Inside the base of a robot arm, two cable bundles need anchoring: a thick one before it twists with the waist, and a thin one before its plugs. One bracket design should serve both; 3,000 a year.

It hangs from the underside of a level steel plate with two M3 threads, 6.5 mm apart in line. Continuing that line from the nearer thread, the thick bundle (Ø13.2) runs vertically 15.6 mm away, and the thin one (Ø8) 13 mm away. Both must be held by a cable tie 67 mm below the plate.

The tie mustn't slide along the bracket. Reckon with 20 N sideways when somebody tugs at the cables. The space is closed and dry.

Both bundles end up touching the same plane, 9 mm from the nearer thread: 15.6 − 6.6 and 13 − 4. So one angle bracket serves both, with the cables tied to the outside of its leg.

It is laser-cut from 2 mm DC01 sheet, bent once, deburred and zinc plated. The foot is 20 mm square with two 3.4 mm holes in line.

The leg is 20 mm wide at the bend and tapers to 10 mm at the tie. A 20 N pull, 67 mm from the foot, gives 1.3 Nm, or about 120 MPa across the nearer screw hole, which mild steel bears without a lasting bend. At 67 mm the leg is notched to 7 mm width over a length of 5 mm, so the tie can't slide up or down.

The model, in CadQuery:

```python
"""Base bracket. An angle: the foot lies along -X, and the cables are tied to the leg's outside, at x = 0.
It is drawn upside down: the foot's underside, at z = 0, lies against the plate, and Z points down from there."""

import cadquery as cq

CLEARANCE = {3: 3.4}
BRACKET_T = 2
BRACKET_BEND = 1
BRACKET_CORNER = 3
TIE_REACH = {"base": 67}


def tongue(half, *ties):
    """A tip with a waist for each cable tie: (across, along), out on one side and back on the other."""
    edge = [p for tie in ties for p in ((half, tie - 2.5), (half - 1.5, tie - 2.5), (half - 1.5, tie + 2.5), (half, tie + 2.5))] + [(half, ties[-1] + 5.5)]
    return edge + [(-u, v) for u, v in edge[::-1]]


width, foot = 20, 20
holes = [(9, 0), (15.5, 0)]  # holes are (along, across) the foot
hole_d = CLEARANCE[3]
leg = tongue(5, TIE_REACH["base"])  # the leg is an outline (across, height over the foot's underside)

t = BRACKET_T
half, knee = width / 2, BRACKET_BEND + t

base = (
    cq.Workplane("XY")
    .box(foot - knee, width, t, centered=(False, True, False))
    .translate((-foot, 0, 0))
    .edges("|Z and <X")
    .fillet(BRACKET_CORNER)
    .faces(">Z")
    .workplane(origin=(0, 0, 0))
    .pushPoints([(-along, across) for along, across in holes])
    .hole(hole_d)
)

bend = (
    cq.Workplane("YZ", origin=(-knee, 0, 0))
    .center(0, t / 2)
    .rect(width, t)
    .revolve(90, (0, knee - t / 2), (-1, knee - t / 2))
)

upright = (
    cq.Workplane("YZ", origin=(-t, 0, 0))
    .polyline([(-half, knee), (half, knee), *leg])
    .close()
    .extrude(t)
    .edges("|X and >Z")
    .fillet(1)
)

result = base.union(bend).union(upright)
```
